The leading stile of a nightstand's sliding door runs on a guide at its foot and an identical one at its head. Sizes at the foot, from the bottom of the floor's groove:

- The groove is wooden, 7 mm wide and 6.5 deep. The door slides 280 in it.
- The stile is 42 wide and 16 thick. Its end is 8 up, and its back lies 2.2 in front of the groove's rear wall.
- A round seat, 25 across and 4.5 deep, is cut in the stile's back. Its centre is 16 up, so it breaks out through the stile's end. A batten later covers it from behind.
- The stile is pushed on from the front, once the guides stand in their grooves.
- A hand pulls sideways with 15 N on a knob 33.5 in front of the groove. The stile must not jam.
- At the open stop, the last 6.5 of the stile's width lies where the groove begins to bend, with an outer radius of 59.5.

400 a year.

Jamming is the risk, so the sole is as long as the stile is wide. With the pull 33.5 mm in front, it locks only at a friction of 42 / (2 x 33.5) = 0.63. Acetal on wood has about 0.25.

The shoe is routed from 6 mm acetal sheet, which needs no mould. The sole is 42 long, 5 high and 6 thick, and has 1 mm of play in the groove. Where the groove begins to bend, its outer wall comes in by 6.5² / (2 x 59.5) = 0.36 mm, so 0.6 is left.

A round shank, 24.8 across, fills the seat. The seat is narrower where it breaks out of the stile's end, so the shank can't pull out lengthwise; the batten keeps it from falling out backward. It is thinned to 4.5 mm to lie flush with the stile's back. The neck between sole and shank is about 17 wide, with inside corners of 1.5 mm radius as the cutter leaves them.

The part in OpenSCAD (millimetres):

```openscad
// Door shoe.

$fn = 96;

OPENING_H = 256;
EASE = 1.5;  // radius of the sole's corners and of the inside corners at the neck
FIT = 0.2;
STILE_W = 42;
DOOR_GAP = 1.5;
TRACK_D = 6.5;
TONGUE_T = 4.5;
// acetal shoes guide the pull stile over its whole width
SOLE_T = 6;
SOLE_H = 5;
SHANK_D = 25;
SHANK_SET = 8;
DOOR_H = OPENING_H + 2 * TRACK_D;
STILE_H = OPENING_H - 2 * DOOR_GAP;
SHANK_Z = STILE_H / 2 - SHANK_SET;

// The sole runs in the track at y = 0.
module sole() {
    translate([-STILE_W / 2, 0])
        offset(r = EASE)
            offset(delta = -EASE)
                square([STILE_W, SOLE_H]);
}

// The round shank lies in the back of the pull stile.
module shank() {
    shank_r = (SHANK_D - FIT) / 2;
    shank_y = DOOR_H / 2 - SHANK_Z;

    // centres of the inside corners, tangent to the sole and the shank
    corner_y = SOLE_H + EASE;
    corner_x = sqrt(pow(shank_r + EASE, 2) - pow(shank_y - corner_y, 2));

    translate([0, shank_y])
        circle(r = shank_r);

    difference() {
        polygon([
            [-corner_x, SOLE_H / 2],
            [corner_x, SOLE_H / 2],
            [corner_x, corner_y],
            [0, shank_y],
            [-corner_x, corner_y]
        ]);
        for (x = [-corner_x, corner_x])
            translate([x, corner_y])
                circle(r = EASE);
    }
}

module shoe() {
    union() {
        linear_extrude(SOLE_T)
            sole();
        linear_extrude(TONGUE_T)
            shank();
    }
}

shoe();
```
